Three of these cross-members carry the vacuum chamber of a coating machine inside its welded steel frame. Each spans the 1,298 mm between two 50 x 50 mm tubes, side rails or posts, and lies flush with the rails. Measure from the middle of its length.

- Chamber: stands on two 40 mm round pads, 42 mm high, welded on top at ±320 mm. M10 screws come up from below the beam, through the pads, into the chamber.
- Vacuum pipe: a clamp on top, with M6 screws at +478.9 and +548.9 mm.
- Control plate: M5 screws at −559 and −59 mm, halfway up one side.

Only some positions use the clamp and the plate, but all three beams should be interchangeable. Allow 250 kg per beam, shared by its two pads. Indoor, dry. We need 36 a year.

The ends meet 50 mm tube flush, so I take the same section: 50 x 50 x 3 mm in S235, sawn to 1,298 mm, drilled, tapped, welded in and powder coated.

Each pad brings about 1,230 N, 329 mm from the nearer end. The moment is 1,230 x 329 = 405,000 N mm. Just there the top has an 11 mm screw hole and the bottom an 18 mm hole for a sleeve. Without any help from the sleeve that leaves a section modulus of about 5,720 mm³, so the stress is 71 MPa. S235 yields at 235 MPa.

The M10 holes go right through, so the screws clamp beam, pad and chamber together. In a bare tube the 3 mm wall under a screw's head gives at roughly 8,000 N, and the usual 35 N m brings about 17,500 N. So a sleeve of S235 stands round each screw and holds the walls apart: 18 mm across, 11 mm bore, 47 mm long. It goes in through the lower wall until it meets the upper one, and is welded round its lower end and ground flush. The screw's 16 mm head bears on 106 mm² of it, at 165 MPa, so tighten these screws to the full 35 N m. The M6 and M5 threads are cut straight into the 3 mm wall, which gives M6 three turns; that is enough for a pipe clamp and a plate. Every beam gets all the holes, so none can be welded into the wrong place. A 7 mm hole underneath, 20 mm from one end, lets air out while the ends are welded shut.

CAD program (FreeCAD, mm):

```python
"""Chamber beam."""

import FreeCAD as App
import Part
from FreeCAD import Vector

WIDTH = 1398
TUBE, TUBE_WALL = 50, 3
WELD_VENT = 7  # lets the air out of a tube that is welded shut
MID_X = WIDTH / 2
SPAN = WIDTH - 2 * TUBE
CHAMBER_W = 710
CHAMBER_BOLT_X = 320
SLEEVE = 18  # holds the tube's walls apart round a chamber screw
RING_WEB = 3.9
NIPPLES = {25: 50, 40: 90}
ANGLE_VALVE = 65
ROUGH_REACH = NIPPLES[40] + RING_WEB + ANGLE_VALVE
FORE_X = MID_X + CHAMBER_W / 2 + ROUGH_REACH
PIPE_CLAMP_HOLES = [(-35, 0), (35, 0)]
CONTROL_X = 390
CONTROL_HOLE_X = 250


def drill(d, a, b, xs, axis=Vector(0, 0, 1)):
    return [Part.makeCylinder(d / 2, b - a, Vector(x, 0, 0) + axis * a, axis) for x in xs]


def pad(wide, long, radius, a, b, rim=0):
    """A rectangle with round corners; with rim, only a band of that width inside its outline."""
    body = Part.makeBox(b - a, wide, long, Vector(a, -wide / 2, -long / 2))
    body = body.makeFillet(radius, [e for e in body.Edges if e.BoundBox.XLength > (b - a) / 2])
    if rim:
        body = body.cut(pad(wide - 2 * rim, long - 2 * rim, radius - rim, a, b))
    return body


CONTROL_XS = [CONTROL_X - MID_X + side * CONTROL_HOLE_X for side in (-1, 1)]
long = SPAN
top = [FORE_X - MID_X + x for x, _ in PIPE_CLAMP_HOLES]
side = CONTROL_XS
bolts = (-CHAMBER_BOLT_X, CHAMBER_BOLT_X)
wall = TUBE_WALL
thread = 6

part = pad(TUBE, TUBE, wall + 2, -long / 2, long / 2, rim=wall)
part = part.fuse([Part.makeCylinder(SLEEVE / 2, TUBE - wall, Vector(x, 0, -TUBE / 2)) for x in bolts])  # welded in from below
holes = drill(WELD_VENT, -TUBE / 2, 0, [20 - long / 2])
holes += drill(thread, 0, TUBE / 2, top)
holes += drill(5, -TUBE / 2, 0, side, Vector(0, 1, 0))
holes += drill(11, -TUBE / 2, TUBE / 2, bolts)

result = part.cut(holes)
Part.show(result)
```
